- Under the stage of a toy microscope, a child turns this with one finger to tint or dim the light: four colours, one small stop, one clear.
- Datum: the axis of its post, Ø5; heights from the underside of the part's floor, mm.
- The light axis lies 17 from the post. The picture needs a clear opening of at least 5.
- Colour films: Ø8.5 × 0.25, bonded in.
- It rests on six fixed, greased teeth in the pan, evenly spaced at radius 11, with 120° flanks; two of them stand 30° to either side of the line from the post to the light axis. They reach 0.5 into its track, whose face is at height −1.
- A spring of Ø7 presses down with 5 N at height 3.9.
- The stage's edge above leaves 6.5 of height, including the lift over the teeth.
- The pan's wall in front would be 21.5 from the post at its top, but is cut away above height −0.4; the rim must stand out through this gap.
- Make 100,000 a year.

Six windows on a circle of 17 mm radius stand 17 mm apart, so recesses of Ø8.7 for the films fit easily. They also set the rim: a recess ends at radius 21.35, the rim's inner wall starts at about 22, and with ribs the wheel comes to Ø48.5. It then stands about 3 mm out of the pan, enough for a fingertip.

It is a black ABS moulding with a 1.4 mm floor. Five windows are Ø6.5; the stop is Ø1.2. The rim is 5.5 mm high, which leaves 0.5 mm clear after the detent's lift of 0.5. Forty ribs give grip.

Six vee grooves in the track drop on the pan's teeth and centre each window without play. Lifting out takes 5 N × tan 38° = 3.9 N at radius 11, or about 1.8 N at the rim, light for a child. The hub rises to 3.9 mm to seat the spring, and runs on the post with 0.3 mm of play.

The part in CadQuery (millimetres):

```python
"""Filter wheel."""

from math import cos, radians, sin, tan

import cadquery as cq

THIN = 1.4
FIT, PLAY = 0.2, 0.3  # play of the films in their recesses; play of the hub on its post
BOSS_D = 5
STAGE_T = 2.8
WHEEL_D, WHEEL_H, WHEEL_RIBS = 48.5, 5.5, 40
WHEEL_Y, WHEEL_Z = -17, -11.5
WHEEL_TRACK, WHEEL_TRACK_Z = 11, -1
WINDOWS = (6.5, 1.2, 6.5, 6.5, 6.5, 6.5)  # open, stopped down and four colours
COLOURS, FILTER_D, FILTER_T = ("Red", "Yellow", "Green", "Blue"), 8.5, 0.25
VEE = 0.75
VEE_ANGLE = 120
TRACK_GAP = 0.4
DETENT_SPRING_L = 4.8
WINDOW_ANGLES = [radians(90 + i * 360 / len(WINDOWS)) for i in range(len(WINDOWS))]
WINDOW_PLACES = [(-WHEEL_Y * cos(a), -WHEEL_Y * sin(a)) for a in WINDOW_ANGLES]


def slope(length, angle):
    return abs(length) * tan(radians(angle))


def turned(*corners):
    """Revolves corners (r, z) about Z."""
    return cq.Workplane("XZ").polyline(corners).close().revolve(360, (0, 0, 0), (0, 1, 0))


def flutes(count, width, depth, start, end):
    """Ribs round a grip, from (r, z) to (r, z); they narrow on the way, for draft."""
    (r0, z0), (r1, z1) = start, end
    top_width = width - 2 * slope(z1 - z0, 1)
    bottom = cq.Sketch().rect(2 * depth, width).vertices().fillet(0.8 * depth)
    top = cq.Sketch().rect(2 * depth, top_width).vertices().fillet(0.8 * depth)
    flute = (
        cq.Workplane("XY")
        .placeSketch(
            bottom.moved(cq.Location(cq.Vector(0, 0, z0))),
            top.moved(cq.Location(cq.Vector(r1 - r0, 0, z1))),
        )
        .loft()
        .val()
    )
    return cq.Workplane("XY").polarArray(r0, 0, 360, count).eachpoint(lambda loc: flute.moved(loc))


def vees(r, count, face):
    """Grooves of a detent, cut upwards into the face of its track."""
    w = slope(VEE + TRACK_GAP, VEE_ANGLE / 2)
    vee = (
        cq.Workplane("YZ", origin=(0, 0, face))
        .polyline([(0, VEE), (-w, -TRACK_GAP), (w, -TRACK_GAP)])
        .close()
        .extrude(1.3, both=True)
        .val()
    )
    return cq.Workplane("XY").polarArray(r, 0, 360, count).eachpoint(lambda loc: vee.moved(loc))


def detent_track(r, count, face):
    track = turned((r - 1, 0), (r + 1, 0), (r + 0.85, face), (r - 0.85, face))
    return track.cut(vees(r, count, face))


r, hub = WHEEL_D / 2 - 0.6, -STAGE_T - DETENT_SPRING_L - WHEEL_Z
bore = (BOSS_D + PLAY) / 2

wheel = turned(
    (bore, 0),
    (r, 0),
    (r - 0.1, WHEEL_H),
    (r - 1.6, WHEEL_H),
    (r - 1.7, THIN),
    (4.3, THIN),
    (4.2, hub),
    (bore + slope(hub, 1), hub),
)
wheel = wheel.union(flutes(WHEEL_RIBS, 2, 0.6, (r, 0), (r - 0.1, WHEEL_H)))
wheel = wheel.union(detent_track(WHEEL_TRACK, len(WINDOWS), WHEEL_TRACK_Z))

for (x, y), d in zip(WINDOW_PLACES, WINDOWS):
    wheel = wheel.cut(cq.Workplane("XY", origin=(x, y, 0)).circle(d / 2).extrude(THIN))

wheel = wheel.cut(
    cq.Workplane("XY", origin=(0, 0, THIN - FILTER_T))
    .pushPoints(WINDOW_PLACES[-len(COLOURS):])
    .circle((FILTER_D + FIT) / 2)
    .extrude(FILTER_T)
)

result = wheel
```
